Each joint of a walking robot has a driven arm on one side of its servo and an idle arm on the other; this part is what the idle arm turns on, and 180 are needed a year. Taking the servo's rear boss as zero, with an M3 thread 7.5 mm deep on the axis, the arm's nylon bush lies from 0.5 to 2.5 mm out, flush with the arm's outer face, with a bore of about 5.92 mm inside the arm's 8 mm hole. The arm must swing freely through 180°, without grease and in some dust, under as much as 46 N across the axis, and must not come off sideways.

The arm has to stay free while the screw is tight, so the screw must clamp something longer than the bush. That is a flanged sleeve, turned from acetal bar, which runs dry on nylon.

The journal is 2.8 mm long: 2.5 mm to the arm's outer face plus 0.3 mm of end play. Its 5.84 mm diameter leaves about 0.08 mm in the bush. At 46 N the pressure is 46 / (5.84 × 2) = 3.9 MPa, light for this pair.

A 12 mm flange, 1.2 mm thick, overlaps the arm's 8 mm hole by 2 mm all round and keeps the arm on. An M3x10 through the 3.2 mm bore reaches 6 mm into the thread, short of its end. The 0.3 mm chamfer leads the journal into the bush. Journal, flange and bore come from one chucking, so they run true.

CAD program (build123d, mm):

```python
"""Hub. The idle arm turns on it; its end is screwed against the servo's rear boss at z = 0."""

from build123d import *

CROWN_REAR = 19.5
HORN_FACE = 20.5
SHEET = 1.5
FORK_OUT = HORN_FACE + SHEET
WASHER_BORE = 6
HUB_D, HUB_FLANGE_D, HUB_FLANGE_T, HUB_BORE, HUB_CHAMFER = WASHER_BORE - 0.16, 12, 1.2, 3.2, 0.3  # the bush's bore is 6 when free; pressed into the arm, it closes by half of this 0.16
END_PLAY = 0.3  # between the idle arm and the hub's flange
HUB_LENGTH = FORK_OUT - CROWN_REAR + END_PLAY
MIN_Z = (Align.CENTER, Align.CENTER, Align.MIN)
d = HUB_D
length = HUB_LENGTH
flange_t = HUB_FLANGE_T
bore = HUB_BORE

with BuildPart() as sleeve:
    Cylinder(d / 2, length, align=MIN_Z)
    with Locations((0, 0, length)):
        Cylinder(HUB_FLANGE_D / 2, flange_t, align=MIN_Z)
    chamfer(sleeve.edges().group_by(Axis.Z)[0], HUB_CHAMFER)
    Hole(bore / 2)

result = sleeve.part
```
